One end of a plastic strap hangs on a screw at the side of a prosthetic tool holder. When the strap is tightened or thrown open, its end must swing freely, yet the screw has to be fully tight so that it never works loose. Design the piece that allows both.

- Strap end: 2.2 mm thick, 25 mm wide, with an 8.2 mm hole.
- It lies against a flat nylon boss, 12 mm across.
- The M5 x 12 button-head screw, head 9.5 mm across, goes into a brass insert in that boss, with medium threadlocker. The insert is 6 mm across and flush with the boss's face. At least 8 mm of the screw should be in the insert.
- Strap pull: 250 N, square to the screw.
- The strap must not slip off over the screw's head.
- Mud, rain and sweat.
- 100 pieces a year.

If the screw clamped the strap, the strap could not swing and the plastic would creep until the screw was loose. So the screw tightens on a steel sleeve, and the strap hangs on that.

The sleeve's own foot is not free of plastic: it meets the brass insert on a rim only (6 - 5.5) / 2 = 0.25 mm wide, and the rest of it stands on the nylon boss, which creeps as well. The screw can lose some of its grip that way, so it is the threadlocker that keeps it from turning, and it must not be left out.

The sleeve is 8 mm across and 2.3 mm long under its flange, which leaves the 2.2 mm strap 0.1 mm of end play. The flange is 12 mm across and 1 mm thick, and overlaps the strap's hole by 1.9 mm all round, so the strap cannot climb over the head.

With 250 N the strap's hole bears 250 / (8 x 2.2) = 14 MPa. Hung on the bare 5 mm thread it would see 23 MPa, and on sharp crests.

The whole piece is 3.3 mm long, so 8.7 mm of the screw stays in the insert. It is turned from 303 stainless bar with a 5.5 mm bore, and tumbled so that no burr cuts the strap.

The part in CadQuery (millimetres):

```python
"""Strap bush."""

import cadquery as cq

M5_CLEAR = 5.5
STRAP_BUSH = (8, 12, 1)  # the screw tightens on it, and the strap's end hangs free on it: sleeve, flange, its thickness
STRAP_END_PLAY = 0.1
STRAP_T = 2.2

BUSH_L = STRAP_T + STRAP_END_PLAY + STRAP_BUSH[2]

sleeve = cq.Workplane("XY").circle(STRAP_BUSH[0] / 2).extrude(BUSH_L)
flange = cq.Workplane("XY", origin=(0, 0, BUSH_L - STRAP_BUSH[2])).circle(STRAP_BUSH[1] / 2).extrude(STRAP_BUSH[2])
bore = cq.Workplane("XY").circle(M5_CLEAR / 2).extrude(BUSH_L)

result = sleeve.union(flange).cut(bore)
```
